Users top up and change the oil of our vacuum pump through a hole in the top of its oil box. This part closes that hole, and must come out and go back by hand, without a tool.

The hole is a vertical G3/4 thread (26.44 mm across, pitch 1.814), right through a die-cast aluminium boss about 8.1 mm thick, with a flat top 39 mm across. Measured from that top, a recess of 33 mm diameter and 1.5 mm depth surrounds the thread. It holds an O-ring of 28 × 2 mm, which your part has to press down level with the boss.

Inside are oil mist and exhaust gas at up to 0.5 bar gauge, and the box runs at about 65 °C. There are 77 mm of free height above the boss. We need 3,000 a year.

Pressure asks little here: 0.05 MPa on the 33 mm recess is 43 N. Hand use, warm oil and cheap repetition decide the part, so it is injection moulded in PA6-GF30, thread included.

The head is 39 mm across, like the boss. It bears on a 3 mm rim of metal round the recess, which stops it when the O-ring is squeezed from 2 to 1.5 mm, however hard the user turns.

The thread reaches 10 mm below the head, so its lead-in comes out under the boss. Of the boss's 8.1 mm the recess takes 1.5 mm, and 6.6 mm engage, about three and a half turns.

For the fingers a blade 36 mm long stands 10 mm above the head. It tapers from 4.4 to 3 mm, which lets it leave the mould.

A solid plug of 26 mm would sink and warp as it cools. The thread is therefore hollow from below, with a wall of 2.6 to 2.9 mm measured to the crests, under a 3 mm roof that keeps it closed.

The part in FreeCAD (millimetres):

```python
"""Filler plug."""

import math
import FreeCAD as App
import Part
from FreeCAD import Vector

G34 = (26.44, 1.814)
FILLER_HEAD = 39


def prism(w, h, r, start, end, taper):
    """A rounded outline drawn out along Z, narrowing toward its end."""
    inset = (end - start) * math.tan(math.radians(taper))
    return Part.makeLoft([
        centred(w, h, r, start),
        centred(w - 2 * inset, h - 2 * inset, r - inset, end),
    ], True, True)


def turned(profile):
    """A profile of (radius, height) revolved about Z."""
    points = [Vector(x, 0, z) for x, z in profile]
    face = Part.Face(Part.makePolygon(points + points[:1]))
    return face.revolve(Vector(0, 0, 0), Vector(0, 0, 1), 360)


def centred(w, h, r, z):
    """A rounded rectangle about the Z axis, at height z."""
    u, v = w / 2 - r, h / 2 - r
    d = r * math.sqrt(0.5)
    corners = [
        (Vector(u + r, v, z), Vector(u + d, v + d, z), Vector(u, v + r, z)),
        (Vector(-u, v + r, z), Vector(-u - d, v + d, z), Vector(-u - r, v, z)),
        (Vector(-u - r, -v, z), Vector(-u - d, -v - d, z), Vector(-u, -v - r, z)),
        (Vector(u, -v - r, z), Vector(u + d, -v - d, z), Vector(u + r, -v, z)),
    ]
    edges = []
    for i, corner in enumerate(corners):
        edges.append(Part.Arc(*corner).toShape())
        edges.append(Part.LineSegment(corner[2], corners[(i + 1) % 4][0]).toShape())
    return Part.Wire(edges)


thread = G34
head_d = FILLER_HEAD
grip_h = 10

r = thread[0] / 2
plug = turned([(r - 2.6, -10), (r - 0.8, -10), (r, -9.2), (r, 0), (head_d / 2, 0), (head_d / 2 - 0.05, 2.8), (head_d / 2 - 1, 3.5), (0, 3.5), (0, 0.5), (r - 2.9, 0.5)])
grip = prism(head_d - 3, 4.4, 2, 3.4, 3.5 + grip_h, 4)

result = plug.fuse(grip).removeSplitter()
Part.show(result)
```
